A gantry foot pulls the end of a cable chain that runs beside its floor beam, and this bracket joins the two; 20 are needed a year. Taking as datum the point of the foot's underside below its column's axis, midway across the foot and 180 mm from the nearer end of its 500 mm length, two M6 threads sit 169 mm outward and 22 mm either side, the foot ends at 185 mm, and the chain's end plate, 140 mm wide and centred at 495 mm, rests on a face 91.5 mm below, with M5 screws at 465 and 525 mm. A sheet cover under the foot reaches out to 155 mm, the beam's side lies at 170 mm, an 8 mm gusset 90 x 66 mm will be welded into the outer corner, and the chain with its cables weighs down with about 100 N while travelling at 30 m/min.

The load path goes out from under the foot, down past the beam and out again to the chain. One strip of 8 mm S235, 80 mm wide, does this with two folds, so it is laser-cut and bent, and the holes are drilled afterwards.

The top flange starts at 157 mm, 2 mm clear of the cover. The upright leg begins at 189 mm, 19 mm off the beam. The bends have a 12 mm inside radius, which leaves 3 mm between the M6 heads and the curve. The lower run ends at 565 mm, level with the chain's outer edge, and its M5 threads take the chain from above.

At the leg, 100 N x 0.298 m = 30 N m. On a section modulus of 853 mm³ that is 35 MPa even without the gusset, which is there for stiffness. The top flange carries more, at its two 6.6 mm holes: 100 N x 0.326 m = 32.6 N m on 712 mm³ is 46 MPa, a fifth of the 235 MPa at which S235 yields.

The model, in CadQuery:

```python
"""Long tow arm. Its origin lies level with the foot's underside, in the middle of the upright leg's thickness, 193 mm outward of the brief's datum; x points outward, z up."""

import cadquery as cq

DECK_Z = 525
FACING = 5.5
SEAT_T = 25 - FACING
SEAT_Z = DECK_Z + SEAT_T
COVER_X = 154
TRAY_X = 495
LONG_CHAIN_W, LONG_CHAIN_SCREWS = 140, 60
LONG_GUIDE_H = 33
BLOCK_SADDLE_H = 16  # stands between a guide block and the foot
BLOCK_TOP = SEAT_Z + LONG_GUIDE_H
FOOT_Z = BLOCK_TOP + BLOCK_SADDLE_H
TOW_T, TOW_W, TOW_X, TOW_SCREW_X, TOW_SCREWS, TOW_Z = 8, 80, 193, 169, 44, 502
TOW_R = 12
CLEARANCE = {3: 3.4, 4: 4.5, 5: 5.5, 6: 6.6, 8: 9, 10: 11, 12: 13.5}


def across(width):
    return -width / 2, width / 2


TOW_POINTS = [(TOW_SCREW_X - TOW_X, y) for y in across(TOW_SCREWS)]
TRAY_POINTS = [(TRAY_X + x - TOW_X, 0) for x in across(LONG_CHAIN_SCREWS)]

foot_end = COVER_X + 3 - TOW_X
tray_end = TRAY_X + LONG_CHAIN_W / 2 - TOW_X
tray_top = TOW_Z - FOOT_Z
outer_r = TOW_R + TOW_T

# the folded sheet's section, extruded across its width
arm = (
    cq.Workplane("XZ")
    .moveTo(foot_end, 0)
    .lineTo(TOW_T / 2 - outer_r, 0)
    .tangentArcPoint((outer_r, -outer_r))
    .lineTo(TOW_T / 2, tray_top + TOW_R)
    .tangentArcPoint((TOW_R, -TOW_R))
    .lineTo(tray_end, tray_top)
    .lineTo(tray_end, tray_top - TOW_T)
    .lineTo(outer_r - TOW_T / 2, tray_top - TOW_T)
    .tangentArcPoint((-outer_r, outer_r))
    .lineTo(-TOW_T / 2, -TOW_T - TOW_R)
    .tangentArcPoint((-TOW_R, TOW_R))
    .lineTo(foot_end, -TOW_T)
    .close()
    .extrude(TOW_W / 2, both=True)
)

# clearance holes for M6 in the foot
foot_holes = (
    cq.Workplane("XY")
    .pushPoints(TOW_POINTS)
    .circle(CLEARANCE[6] / 2)
    .extrude(-TOW_T)
)

# M5 tapped holes under the chain's tray
tray_holes = (
    cq.Workplane("XY", origin=(0, 0, tray_top))
    .pushPoints(TRAY_POINTS)
    .circle(5 / 2)
    .extrude(-TOW_T)
)

result = arm.cut(foot_holes).cut(tray_holes)
```
